On each shoulder of a small robot an inductive switch must see the arm pass, so the arm's hub needs a target for it, 600 a year. The hub is a disc of 76 mm diameter with two M3 threads in its front face, 33 mm from the axis and 7 mm apart; screw recesses fill the face out to 25 mm radius. The switch is an 8 mm barrel with 3 mm range, pointing at the axis's side: its centre line runs 5 mm behind the hub's front face, 14 mm beside the axis, and its tip lies 46.5 mm up, so nothing may sweep beyond 47 mm radius at up to 350°/s.

An inductive switch has its full range on mild steel, so the target is 1.5 mm steel sheet, laser-cut, bent once and zinc-plated against rust. The flat part starts at 28 mm radius, outside the hub's screw recesses, and takes two M3 screws, which also stop it from turning.

The bent leg hangs over the rim with its outer face 46 mm from the axis. It is 15 mm wide, so its corners sweep at √(46² + 7.5²) = 46.6 mm, while the nearest edge of the switch lies at about 47.6 mm. That leaves 1 mm of clearance. When the leg faces the middle of the tip the gap is 2.6 mm. That is inside the nominal 3 mm, but a switch is only sure to respond within 81% of its nominal range, here 2.4 mm. So the barrel must be set 0.4 mm lower, with its tip 46.1 mm up: the gap is then 2.2 mm, and the leg's corners still clear the barrel by about 0.6 mm. That leaves little to spare, so switching has to be tested.

The leg reaches 10.5 mm behind the hub's face and so covers the whole barrel, which ends at 9 mm.

The part in CadQuery (millimetres):

```python
"""Home flag. z is the hub's axis and points back from the flat's outer face, z = 0; the hub's front face lies at z = FLAG_T."""

import cadquery as cq

FLAG_IN = 28
FLAG_OUT = 46
FLAG_W = 15
FLAG_LEG = 12
FLAG_T = 1.5
FLAG_SCREWS = [(33, -3.5), (33, 3.5)]
CLEAR = {2.5: 2.9, 3: 3.4, 4: 4.5, 5: 5.5, 6: 6.6, 8: 9}

flag = (
    cq.Workplane("XZ")
    .moveTo(FLAG_IN, 0)
    .lineTo(FLAG_OUT - 2 * FLAG_T, 0)
    .tangentArcPoint((FLAG_OUT, 2 * FLAG_T), relative=False)
    .lineTo(FLAG_OUT, FLAG_LEG)
    .lineTo(FLAG_OUT - FLAG_T, FLAG_LEG)
    .lineTo(FLAG_OUT - FLAG_T, 2 * FLAG_T)
    .tangentArcPoint((FLAG_OUT - 2 * FLAG_T, FLAG_T), relative=False)
    .lineTo(FLAG_IN, FLAG_T)
    .close()
    .extrude(FLAG_W / 2, both=True)
)

screws = cq.Workplane("XY").pushPoints(FLAG_SCREWS).circle(CLEAR[3] / 2).extrude(FLAG_T)

result = flag.cut(screws)
```
